A magnet rotor needs somewhere to put balancing putty at each end. Design one ring that serves both ends.

It sits on a steel shaft seat of 36.04 mm (js6), against the end face of the rotor core. The core is 68 mm across; the magnets around it reach 78 mm and end 0.1 mm short of its faces. At the front, 4.5 mm is free between the core and a shaft collar. A glass band is wound over the magnets afterwards, so the ring must stay below them. The stationary parts around it leave 80 mm clear.

The rotor turns at up to 4,000 r/min and may reach 120 °C; the ring must not work loose. It must not lead the magnets' flux across their ends. Putty has to go in at any angle and stay put. Quantity: 12,000 a year, two a motor.

Flux and heat pull against each other here. A non-magnetic stainless steel leaves the magnets' field alone, but it grows more than the shaft: about 5.5e-6 × 36 × 100 K = 0.02 mm at 120 °C. The bore is therefore 35.98 mm, 0.06 mm tight when cold and about 0.04 mm when hot.

The ring is pressed and sintered with its holes, so only the bore needs machining. It has a 0.5 mm lead-in at both ends and can go on either way round.

It fills the 4.5 mm space. At 77 mm across it covers the magnets' ends and stays 0.5 mm below their crowns, out of the band's way.

Twelve 5 mm holes on a 62 mm circle take the putty. They end at 67 mm, inside the core's 68 mm, so the core's face closes their bottoms. Putty shared between two neighbouring holes corrects any angle.

The part in build123d (millimetres):

```python
"""Balance ring."""

from build123d import *

LEAD_IN = 0.5
CORE_BORE = 36
BALANCE_D, BALANCE_T, BALANCE_PCD, BALANCE_HOLE, BALANCE_HOLES = 77, 4.5, 62, 5, 12
BALANCE_BORE = CORE_BORE - 0.02  # 36 N7: the stainless rings grow more than the shaft, and stay tight on a hot rotor
REARWARD = (0, 0, 1)


def half_section(points):
    """A closed outline of (radius, z) for revolving; a third number rounds that corner."""
    with BuildSketch(Plane.XZ) as section:
        with BuildLine():
            Polyline(*(p[:2] for p in points), close=True)
        make_face()
        for r, z, radius in (p for p in points if len(p) > 2):
            fillet(section.vertices().sort_by_distance((r, z, 0))[0], radius)
    return section.sketch


def bore_out(contour):
    """Cuts out all that lies between a contour and the axis."""
    revolve(half_section([*contour, (0, contour[-1][1]), (0, contour[0][1])]), Axis.Z, mode=Mode.SUBTRACT)


def seat_bore(d, length):
    return [(d / 2 + LEAD_IN, length), (d / 2, length - LEAD_IN), (d / 2, LEAD_IN), (d / 2 + LEAD_IN, 0)]


def balance_ring_outline():
    with BuildSketch() as outline:
        Circle(BALANCE_D / 2)
        with PolarLocations(BALANCE_PCD / 2, BALANCE_HOLES):  # they take the balancing putty
            Circle(BALANCE_HOLE / 2, mode=Mode.SUBTRACT)
    return outline.sketch


with BuildPart() as ring:
    extrude(balance_ring_outline(), BALANCE_T, dir=REARWARD)
    bore_out(seat_bore(BALANCE_BORE, BALANCE_T))

result = ring.part
```
